Each outrigger of a demolition robot stands on a foot that rocks on a pin. Design the pad that meets the ground.

- The pin's axis lies 160 mm above the ground and runs along the machine.
- Two upright lugs, 12 mm thick, join pin and pad. Their outer faces are 158 mm apart, and their feet are 280 mm long, across the machine and centred under the pin.
- Worst load: 38 kN straight down.
- Pressure on a hard floor: at most 0.7 MPa. On soft ground the pad should gain area as it sinks.
- The pad may reach 330 mm outward from the pin, to keep the machine's working width.
- Concrete, rubble, mud; the pad gets scraped. The lugs are of weldable steel.
- 240 a year, four per machine.

A flat middle and two rising sides answer both kinds of ground. The pad is 344 mm long across the machine, which leaves room for the 280 mm lugs and their end welds. About 176 mm of its width lies flat, so a hard floor sees 38,000 / (344 × 176) = 0.63 MPa.

Both sides rise 32 mm over 90 mm. When the pad has sunk that far it bears on its full 380 mm, and the pressure more than halves, to 0.29 MPa.

Each side then overhangs its lug by 111 mm. In 12 mm plate the bending stress would be 0.29 × 111² / 2 × 6 / 12² = 74 MPa, so 12 mm S235 would be enough for soft ground. A lone lump of rubble under the edge would still bend it: with all 38 kN there, even the full 344 mm of plate would see 38,000 × 111 × 6 / (344 × 12²) = 511 MPa, over twice the yield of S235.

So the pad is made of 20 mm S355. A lump's load spreads over about 2 × 111 = 222 mm of plate at the lug, which then sees 38,000 × 111 × 6 / (222 × 20²) = 285 MPa, under the 345 MPa yield of S355 in that thickness. At a corner only half as much plate helps, but there the foot rocks until its far end bears too, and the lump carries only half the load.

The lugs' designer is asked to end them 140 mm below the pin's axis, 8 mm shorter than on 12 mm plate, to keep the pin at 160 mm.

The blank is laser-cut and gets two shallow bends of 50 mm inner radius, 2.5 times the plate's thickness, so that the S355 doesn't crack. It is cut so that the bends run across the rolling direction. They start about 9 mm outside the lugs and leave room for the weld. The free corners are rounded to 20 mm.

The part in CadQuery (millimetres):

```python
"""Sole. The origin lies on its underside, 160 mm below the pin's axis; X runs across the machine, Z up."""

from math import atan2, cos, sin, tan
import cadquery as cq

SOLE_T, SOLE_ENDS, SOLE_FLAT, SOLE_HALF, SOLE_LIP = 20, (-172, 172), 100, 190, 32  # S355, for a lump of rubble under the edge

heel, toe = SOLE_ENDS
angle = atan2(SOLE_LIP, SOLE_HALF - SOLE_FLAT)
bend = 2.5 * SOLE_T  # inner radius

# One half of the section with sharp bends, underside first
half = [
    (SOLE_FLAT, 0),
    (SOLE_HALF, SOLE_LIP),
    (SOLE_HALF - SOLE_T * sin(angle), SOLE_LIP + SOLE_T * cos(angle)),
    (SOLE_FLAT - SOLE_T * tan(angle / 2), SOLE_T),
]

result = (
    cq.Workplane("YZ")
    .workplane(offset=heel)
    .polyline(half + [(-y, z) for y, z in reversed(half)])
    .close()
    .extrude(toe - heel)
    # bends
    .faces("+Z").edges("|X").fillet(bend)
    .faces("-Z").edges("|X").fillet(bend + SOLE_T)
    # rounded corners of the lips
    .faces("<Y or >Y").edges("not |X").fillet(20)
)
```
